An encoder rides on the tail of a servo motor's shaft in its own bearings, and this piece keeps its body from turning while letting it follow the shaft by 0.13 mm lengthwise and a few hundredths sideways. With the end shield's face as datum and the shaft's axis as centre, the shield has four M3 threads at 27.5 mm to left and right and 5.5 mm above and below. The encoder body starts 6.5 mm from the datum with a neck of 42 mm diameter, and from 12 mm on it has flats 22 mm above and below the axis, each with two M3 threads 11 mm apart at 15 mm from the datum. A 14 mm shaft passes through, a 49 mm board behind limits screwdriver access, a cover leaves 64 mm diameter, bearing drag is up to 0.01 N m, and 20,000 pieces are needed a year.

Each direction of give gets its own spring. Two legs on the shield bend sideways, two arms on the body bend the other way, and the cross-shaped plate between them bends along the axis. In turning, every strip is loaded on edge and is stiff.

It is one blank of 0.38 mm stainless spring steel 301, stamped and bent, with no joints to slip. Legs and arms are 18 mm wide, and bends have 1.6 mm inside radius. The plate has a 26 mm hole, and its rear face lies 5.5 mm off the shield, 1 mm clear of the body.

Turning stiffness is estimated at 3,900 N m/rad. Drag of 0.01 N m then twists it by 2.6 microradians, under half a step of a 20-bit encoder. Along the axis an estimated 28 N/mm makes 0.13 mm cost 3.6 N. Both figures need testing.

The feet turn outward, so their screws can be reached past the board once the encoder is in place.

CAD program (CadQuery, mm):

```python
"""Flexure. Two legs stand on the shield and give along x, two arms hold the body and give along y, and the plate between them gives along the axis.
In turning all are loaded edgewise: 3900 N m/rad, so that the encoder rings at 2 kHz."""

import cadquery as cq

CLEARANCE = {2: 2.4, 2.5: 2.9, 3: 3.4, 4: 4.5, 5: 5.5}
FLEXURE_T, FLEXURE_R, FLEXURE_H, FLEXURE_RISE = 0.38, 1.6, 5.5, 13
FLEXURE_BORE, FLEXURE_W, FLEXURE_WAIST, FLEXURE_LEG, FLEXURE_TIP, FLEXURE_CORNER = 26, 18, 19, 22, 31, 3
FLEXURE_FOOT_SCREW, FLEXURE_BODY_SCREW, FLEXURE_SCREW_PITCH = 27.5, 8.5, 11
FLEX_ROOM = 1  # between flexure and body, but for the flats under its screws


def outline(corners):
    """A polygon of (u, v) or (u, v, corner radius)."""
    sketch = cq.Sketch().polygon([c[:2] for c in corners + corners[:1]])
    for u, v, radius in (c for c in corners if len(c) == 3):
        sketch = sketch.reset().vertices(cq.selectors.NearestToPointSelector((u, v, 0))).fillet(radius)
    return sketch.reset()


def flexure_plate(x, y):
    """A cross that reaches so far, with webs between its arms."""
    side = FLEXURE_W / 2
    quarter = [(x, side), (FLEXURE_WAIST, side, FLEXURE_R), (side, FLEXURE_WAIST, FLEXURE_R), (side, y)]
    half = quarter + [(-c[0], *c[1:]) for c in quarter[::-1]]
    return half + [(-c[0], -c[1], *c[2:]) for c in half]


leg, top, inner, outer = FLEXURE_LEG, FLEXURE_H, FLEXURE_R, FLEXURE_R + FLEXURE_T


def mirrored(upper, lower):
    return upper + [(-c[0], *c[1:]) for c in upper[::-1] + lower[::-1]] + lower


legs = mirrored([(FLEXURE_TIP, FLEXURE_T), (leg + FLEXURE_T, FLEXURE_T, inner), (leg + FLEXURE_T, top, outer)],
                [(leg, top - FLEXURE_T, inner), (leg, 0, outer), (FLEXURE_TIP, 0)])
arms = mirrored([(leg, top + FLEXURE_RISE), (leg, top, inner)],
                [(leg + FLEXURE_T, top - FLEXURE_T, outer), (leg + FLEXURE_T, top + FLEXURE_RISE)])

leg_strip = (
    cq.Workplane("XZ")
    .placeSketch(outline(legs))
    .extrude(FLEXURE_W / 2, both=True)
    .edges("|Z and (<X or >X)")
    .fillet(FLEXURE_CORNER)
)
arm_strip = (
    cq.Workplane("YZ")
    .placeSketch(outline(arms))
    .extrude(FLEXURE_W / 2, both=True)
    .edges("|Y and >Z")
    .fillet(FLEXURE_CORNER)
)
plate = (
    cq.Workplane("XY", origin=(0, 0, top))
    .placeSketch(outline(flexure_plate(leg - inner, leg - inner)))
    .extrude(-FLEXURE_T)
)

bore = cq.Workplane("XY").circle(FLEXURE_BORE / 2).extrude(2 * top, both=True)
foot_screws = (
    cq.Workplane("XY")
    .rarray(2 * FLEXURE_FOOT_SCREW, FLEXURE_SCREW_PITCH, 2, 2)
    .circle(CLEARANCE[3] / 2)
    .extrude(top, both=True)
)
body_screws = (
    cq.Workplane("XZ", origin=(0, 0, top + FLEX_ROOM + FLEXURE_BODY_SCREW))
    .rarray(FLEXURE_SCREW_PITCH, 1, 2, 1)
    .circle(CLEARANCE[3] / 2)
    .extrude(FLEXURE_TIP, both=True)
)

result = leg_strip.union(arm_strip).union(plate).cut(bore).cut(foot_screws).cut(body_screws)
```
